This is the 2.44 GHz radiator in the round tail of a swallowed capsule. Take the radio board's underside, on the capsule's axis, as datum. The board is 0.5 mm thick and has one plated hole, 0.6 mm across, 3.26 mm from the axis, where the antenna is soldered from above. Below the board hang a crystal 1.0 mm tall, all within 2.9 mm of the axis, and a capacitor 0.6 mm tall at 3.4 mm out. The shell's inside is a sphere of 5.3 mm radius centred 1.6 mm above the datum, with a flat floor 2.9 mm below it; the board may sit 0.65 mm lower than that. Silicone fills the space afterwards, and with tissue outside it shortens the wave to about half its length in air. We need 50,000 a year, and they must keep their shape while being soldered.

A quarter wave at 2.44 GHz is 31 mm in air, so about 15 mm here. That is longer than the tail is wide, so a straight wire won't go in. I bend 0.4 mm copper wire round a mandrel into a 240 degree arc of 3.2 mm radius. The arc is 13.4 mm, and the bend and lead bring it to 15 mm below the board.

The arc's middle lies 1.4 mm under the board. That clears the capacitor it passes by 0.6 mm and keeps the wire away from the board's copper. The round wall is 0.7 mm away, and still 0.25 mm with the board 0.65 mm low. The lead turns up on a 0.6 mm radius, goes through the hole and stands 0.2 mm proud for the solder. Copper solders directly and is stiff enough at this size to hold its shape until the silicone sets.

CAD program (build123d, mm):

```python
"""Antenna. An arc of wire round the tail, and its lead up through the radio board."""

import math
from build123d import *

BOARD_T = 0.5
WIRE_D, WIRE_BEND = 0.4, 0.6
COIL_R, COIL_ARC = 3.2, 240  # 15 mm of wire below the board, a quarter wave at 2.44 GHz in potting, shell and tissue
COIL_DROP = 1.4  # below the radio board
FEED_PROUD = 0.2
FEED_R = math.hypot(COIL_R, WIRE_BEND)
LEAD_ANGLE = COIL_ARC + math.degrees(math.atan2(WIRE_BEND, COIL_R))  # from the coil's free end
LEAD_L = COIL_DROP - WIRE_BEND + BOARD_T + FEED_PROUD


def polar(radius, angle):
    return radius * math.cos(math.radians(angle)), radius * math.sin(math.radians(angle))


with BuildPart() as antenna:
    with BuildLine() as path:
        coil = CenterArc((0, 0, -COIL_DROP), COIL_R, 0, COIL_ARC)
        knee = (*polar(FEED_R, LEAD_ANGLE), WIRE_BEND - COIL_DROP)
        TangentArc(coil @ 1, knee, tangent=coil % 1)
        Line(knee, Vector(knee) + (0, 0, LEAD_L))
    with BuildSketch(Plane(coil @ 0, z_dir=coil % 0)):
        Circle(WIRE_D / 2)
    sweep(path=path.wire())

result = antenna.part
```
